This upright plate carries the free-turning side of a tilting camera cradle, in a ball bearing 9 mm across with a 10.3 x 1 mm flange on the cradle's side and 3 mm of body beyond it. It stands between two 2 mm strips 24.7 mm apart, each with a slot 3.2 mm wide, straight for 18 mm and centred 9 mm aft of the bearing's axis; an end plate stands 19 mm ahead of the axis and the craft's hub begins 40 mm behind it. A felt brake ring, 20 mm outside and 10 mm inside, is bonded round the bearing on the far face and drags with 0.13 N m, a hard landing loads the bearing with 34 N, and 200 are needed a year.

The bearing has 3 mm of body behind its flange, so a 3 mm plate lets it finish flush with the far face, where the felt ring is bonded. On the 9 x 3 mm seat 34 N is only 1.3 MPa, and G10 sheet does the job without metal. I rout the outline and ream the seat to 8.98 mm, a light press fit for the 9 mm ring. The flange takes side load against the plate.

The plate is 57.5 mm long and fills the 24.7 mm between the strips. One 18 mm tab at top and bottom enters each slot by 1.8 mm, so it can't stand proud of the 2 mm strip. A round cutter can't leave a square inner corner, so small reliefs beside the tabs let the shoulders seat.

A 22 x 13 mm window behind the bearing saves mass. It starts 12 mm from the axis, which leaves the whole felt ring supported.

The model, in CadQuery:

```python
"""Pivot web."""

import cadquery as cq

TUBE = 12.7
PLATE = 2                           # black glass-epoxy sheet
HUB_T = FLOOR_T = 3                 # thicker sheet of the same for the hub and under the camera
SHORT_SPACER = 3
FORK_GAP = TUBE + 2 * HUB_T + 2 * SHORT_SPACER
TILT_Y = -97
WEB_T = 3
WEB_FRONT = -115.5
WEB_REAR = -58
BEARING_D = 9
WEB_SEAT_D = BEARING_D - 0.02
WEB_TAB = 18
WEB_TAB_Y = -88
RELIEF_R = 1.1


def upright(front, rear, tab_at, tab):
    """The outline of a plate that stands between the strips, with a tab into each and cutter reliefs beside the tabs."""
    edge = FORK_GAP / 2
    tip = edge + PLATE - 0.2
    left, right = tab_at - tab / 2, tab_at + tab / 2
    return (
        cq.Workplane("XY")
        .moveTo(front, 0)
        .lineTo(front, edge)
        .lineTo(left - 2 * RELIEF_R, edge)
        .threePointArc((left - RELIEF_R, edge - RELIEF_R), (left, edge))
        .lineTo(left, tip)
        .lineTo(right, tip)
        .lineTo(right, edge)
        .threePointArc((right + RELIEF_R, edge - RELIEF_R), (right + 2 * RELIEF_R, edge))
        .lineTo(rear, edge)
        .lineTo(rear, 0)
        .mirrorX()
    )


web = (
    upright(WEB_FRONT - TILT_Y, WEB_REAR - TILT_Y, WEB_TAB_Y - TILT_Y, WEB_TAB)
    .extrude(WEB_T)
    .moveTo(23, 0)
    .slot2D(22, 13)
    .cutThruAll()
    .moveTo(0, 0)
    .circle(WEB_SEAT_D / 2)
    .cutThruAll()
)

result = web
```
